Inside each of a helicopter's two metal rotor blades, something must hold two 0.5 mm skins apart behind the spar; 80 are needed a year. Measured aft from the blade's pitch axis, the spar ends at 20 mm, where the skins' inner faces are 13.1 mm apart, and from there each skin slopes inwards by 5.35° until they meet near 90 mm. Along the blade there are 1,467.5 mm between the solid root filler and the tip's plug, everything is bonded with a 0.1 mm film, and at 850 rpm the outer end, 1.79 m from the mast, feels about 1,450 g.

At 1,450 g every gram near the tip pulls with 14 N, so the core has to be as light as will still support thin skins. Rigid closed-cell foam does that, and takes up no water if a bond line opens.

The section is a plain wedge, constant along the blade, so it can be routed from sheet with flat faces. It starts 0.1 mm behind the spar, where it is 12.9 mm thick, and follows the skins' slope with 0.1 mm for adhesive on each face.

It stops at 80 mm, short of where the skins meet. There it is 1.7 mm thick; a knife edge would crumble in handling, and the skins span the last 10 mm to their joint alone. The length is 1,467.3 mm, with a bond gap at each end.

The model, in CadQuery:

```python
"""Blade core."""

import math
import cadquery as cq


def tan(a):
    return math.tan(math.radians(a))


ROTOR_D = 3635
BLADE_ROOT = 152
BLADE_THICK = 16
TIP_CAP = 8
BLADE_LENGTH = ROTOR_D / 2 - TIP_CAP - BLADE_ROOT
LIP_END = 20
CORE_END = 80
TIP_PLUG = 20
BOND = 0.1
ROOT_FILLER = 170
SKIN_SHEET = 0.5
SKIN_FROM = 10
SKIN_KNEE = 89.5
SKIN_SLOPE = math.degrees(math.atan2(BLADE_THICK / 2 - SKIN_SHEET - BOND / 2, SKIN_KNEE - SKIN_FROM))


def skin_inside(y):
    """How high the underside of the upper skin lies."""
    return BOND / 2 + (SKIN_KNEE - y) * tan(SKIN_SLOPE)


def mirrored(corners):
    return [*corners, *((y, -z) for y, z in corners[::-1])]


def under_skin(y, gap):
    return y, skin_inside(y) - max(gap, BOND)


core = (
    cq.Workplane("YZ")
    .polyline(mirrored([under_skin(LIP_END + BOND, BOND), under_skin(CORE_END, BOND)]))
    .close()
    .extrude(BLADE_LENGTH - ROOT_FILLER - TIP_PLUG - 2 * BOND)
)

result = core
```
